- Last pinion of a wing servo; it drives the output wheel and turns on a fixed 1.2 mm h4 steel pin.
- Heights run from the underside of the wheel that it carries.
- That wheel is hardened steel, 1.9 mm thick, with a ground 4.0 mm H6 bore. It brings in 175 N mm at stall.
- The output wheel has 28 teeth, module 0.3, 20°, profile shift −0.5. Its centre is 6.75 mm away and its teeth lie from 2.1 to 4.3 mm.
- Neighbours' thrust faces are at −0.15 and +4.40 mm. Allow 0.05 mm of play at each.
- Any slip or slack goes almost straight to the control surface.
- Grease lubricated, 30,000 a year.

With module 0.3 and 6.75 mm centres, the two gears share 45 teeth, so this one has 17. A shift of +0.5 matches the output wheel and thickens the roots. At 175 N mm the teeth carry 175 / 2.55 = 69 N, hence case-hardened 16MnCr5, hobbed before hardening.

The root circle is 4.65 mm, large enough to stand as a shoulder over a 4 mm hub. That hub has 1.4 mm of steel round the bore, so it can take a press fit: one 0.02 mm tight closes the bore by about 0.004 mm, and leaves the pin nearly 0.006 of its 0.01 mm play. It is ground to p6 after hardening and is at most 0.02 mm tight in the wheel; the loosest pair must be tested for slip.

The teeth are 2.45 mm long and overlap the output wheel at both ends. A 1.9 mm thrust face stands 0.1 mm below the wheel. The bore is reamed to 1.21 mm before the quench, with a bevelled mouth.

The model, in build123d:

```python
"""Fourth pinion. Its hub is pressed through the wheel, whose underside is z = 0"""

from collections import namedtuple
from math import acos, cos, pi, radians, sin, tan
from build123d import *

LEAD_IN = 0.3  # halved at the bore's mouth and on the hub's end
Gear = namedtuple("Gear", "teeth shift addendum backlash")
MODULE = 0.3  # in every stage, as no finer hob is at hand
PRESSURE_ANGLE = 20
SLOW_BACKLASH = 0.012
LAST_PINION = Gear(17, 0.5, 1, SLOW_BACKLASH)
PIN_BORE = 1.21
HUB_PROUD = 0.1
THRUST_D = 1.9
LARGE_HUB_D, PRESS = 4.0, 0.02  # the fourth wheel's bore and its pinion's hub are ground to H6/p6; PRESS is the tightest pair
FOURTH_WHEEL_T = 1.9
FOURTH_PINION_L = 2.45
ON_BASE = (Align.CENTER, Align.CENTER, Align.MIN)
HANGING = (Align.CENTER, Align.CENTER, Align.MAX)


def level(z):
    return Plane.XY.offset(z)


def tip_d(gear):
    return MODULE * (gear.teeth + 2 * gear.addendum + 2 * gear.shift)


def polar(r, angle):
    return r * cos(angle), r * sin(angle)


def base_r(gear):
    return MODULE * gear.teeth / 2 * cos(radians(PRESSURE_ANGLE))


def half_tooth(gear, r):
    """Half the angle that a tooth takes up at the radius r."""
    alpha = radians(PRESSURE_ANGLE)
    involute = lambda a: tan(a) - a
    thickness = MODULE * (pi / 2 + 2 * gear.shift * tan(alpha)) - gear.backlash
    return thickness / (MODULE * gear.teeth) + involute(alpha) - involute(acos(min(1, base_r(gear) / r)))


def gear_outline(gear, z=0):
    """Involute teeth, the first one on +x; each flank is two arcs."""
    n, tip, base = gear.teeth, tip_d(gear) / 2, base_r(gear)
    root = MODULE * (n / 2 - 1.25 + gear.shift)
    start = max(base, root)
    radii = [start + share * (tip - start) for share in (0, 0.1, 0.33, 0.65, 1)]
    half = lambda r: half_tooth(gear, r)
    with BuildSketch(level(z)) as outline:
        with BuildLine():
            for k in range(n):
                a, b = 2 * pi * k / n, 2 * pi * (k + 1) / n
                for side in (-1, 1):
                    flank = [polar(r, a + side * half(r)) for r in radii]
                    ThreePointArc(*flank[:3])
                    ThreePointArc(*flank[2:])
                    if root < base:
                        Line(polar(root, a + side * half(base)), flank[0])
                ThreePointArc(polar(tip, a - half(tip)), polar(tip, a), polar(tip, a + half(tip)))
                ThreePointArc(polar(root, a + half(start)), polar(root, (a + b) / 2), polar(root, b - half(start)))
        make_face()
    return outline.sketch


def seat(x, y, z, d, depth, lead=LEAD_IN, flare=0.5):
    """A round seat with a lead-in at its mouth z, flare times as wide as deep; a negative depth runs downward."""
    way = 1 if depth > 0 else -1
    with BuildPart() as hole:
        with BuildSketch(Plane.XZ):
            Polygon((0, 0), (d / 2 + lead * flare, 0), (d / 2, way * lead), (d / 2, depth), (0, depth), align=None)
        revolve(axis=Axis.Z)
    return Pos(x, y, z) * hole.part


with BuildPart() as piece:
    Cylinder((LARGE_HUB_D + PRESS) / 2, FOURTH_WHEEL_T, align=ON_BASE)
    chamfer(piece.edges().sort_by(Axis.Z)[0], LEAD_IN / 2)
    Cylinder(THRUST_D / 2, HUB_PROUD, align=HANGING)
    extrude(gear_outline(LAST_PINION, FOURTH_WHEEL_T), FOURTH_PINION_L)
    add(seat(0, 0, -HUB_PROUD, PIN_BORE, HUB_PROUD + FOURTH_WHEEL_T + FOURTH_PINION_L, LEAD_IN / 2, flare=1), mode=Mode.SUBTRACT)

result = piece.part
```
